A kitchen grinder is held to the table by a screw that the user turns by hand from below. Datum: the back of the pressure disc at the screw's upper end.

- Thread: M6 through an aluminium boss 18.5 mm long. The disc's back touches the boss when open and travels 35 mm from there.
- Disc: 2 mm thick at its middle, with a 3.8 mm hole. It must swivel and tilt a little, and never come off. Beyond it there is room 5.9 mm across and 4 mm deep.
- The disc is fitted after the screw has passed through the boss.
- Force: 1,500 N at the fingers' full effort, about 1.8 N m. It must not slacken by itself.
- The works' bender makes no centre-line radius below 6 mm.
- Damp kitchens; lowest cost.
- 100,000 a year.

One length of 6 mm mild steel rod serves as screw and handle, so no joint has to carry the torque. Its lower end is bent into a triangular loop 30 mm across, with 6 mm bends, the tightest allowed. The fingers then push with about 75 N on each side.

The thread is 54 mm long: 18.5 mm of boss plus 35 mm of travel. At 1,500 N its core carries about 84 MPa, and the M6 lead angle of some 3° locks itself.

The upper end is turned to a 3.5 mm spigot, 2.4 mm long, which leaves the disc 0.4 mm of end play. After fitting, its tip is peened to a head 5.2 mm across and 1 mm high. The shoulder, not the head, pushes the disc, at about 90 MPa. Mild steel is soft enough to bend and peen; zinc plating protects it.

The model, in FreeCAD:

```python
"""Clamp screw. Its tip is peened loosely over the disc."""

import math

import FreeCAD as App
import Part
from FreeCAD import Vector

SCREW_D = 6
LOOP_ANGLE = 33
LOOP = [(54.5, LOOP_ANGLE), (19, -90 - LOOP_ANGLE), (12.6, -90 - LOOP_ANGLE), (14, 0)]  # straight, then bend
LOOP_R = 6  # as tight as the rod bends
SPIGOT_D, SPIGOT_L, RIVET_D, RIVET_H = 3.5, 2.4, 5.2, 1
X = Vector(1, 0, 0)


def polar(length, angle):
    return Vector(length * math.cos(math.radians(angle)), length * math.sin(math.radians(angle)), 0)


def chord(way, angle):
    """From the start of a bend to the point where it has turned by angle."""
    return polar(2 * LOOP_R * math.sin(math.radians(abs(angle) / 2)), way + angle / 2)


def clamp_rod():
    """The rod from its shoulder toward -x and round the triangular loop."""
    edges = []
    start = Vector(0, 0, 0)
    way = 180
    for straight, angle in LOOP:
        end = start + polar(straight, way)
        edges.append(Part.LineSegment(start, end).toShape())
        start = end
        if angle:
            middle = start + chord(way, angle / 2)
            end = start + chord(way, angle)
            edges.append(Part.Arc(start, middle, end).toShape())
            start = end
            way += angle
    profile = Part.Wire([Part.makeCircle(SCREW_D / 2, Vector(0, 0, 0), X)])
    return Part.Wire(edges).makePipeShell([profile], True, False)


spigot = Part.makeCylinder(SPIGOT_D / 2, SPIGOT_L, Vector(0, 0, 0), X)
rivet = Part.makeCylinder(RIVET_D / 2, RIVET_H, Vector(SPIGOT_L, 0, 0), X)
rivet = rivet.makeFillet(0.6, [e for e in rivet.Edges if e.BoundBox.XMin > SPIGOT_L + RIVET_H / 2])
screw = clamp_rod().multiFuse([spigot, rivet])

result = screw
Part.show(result)
```
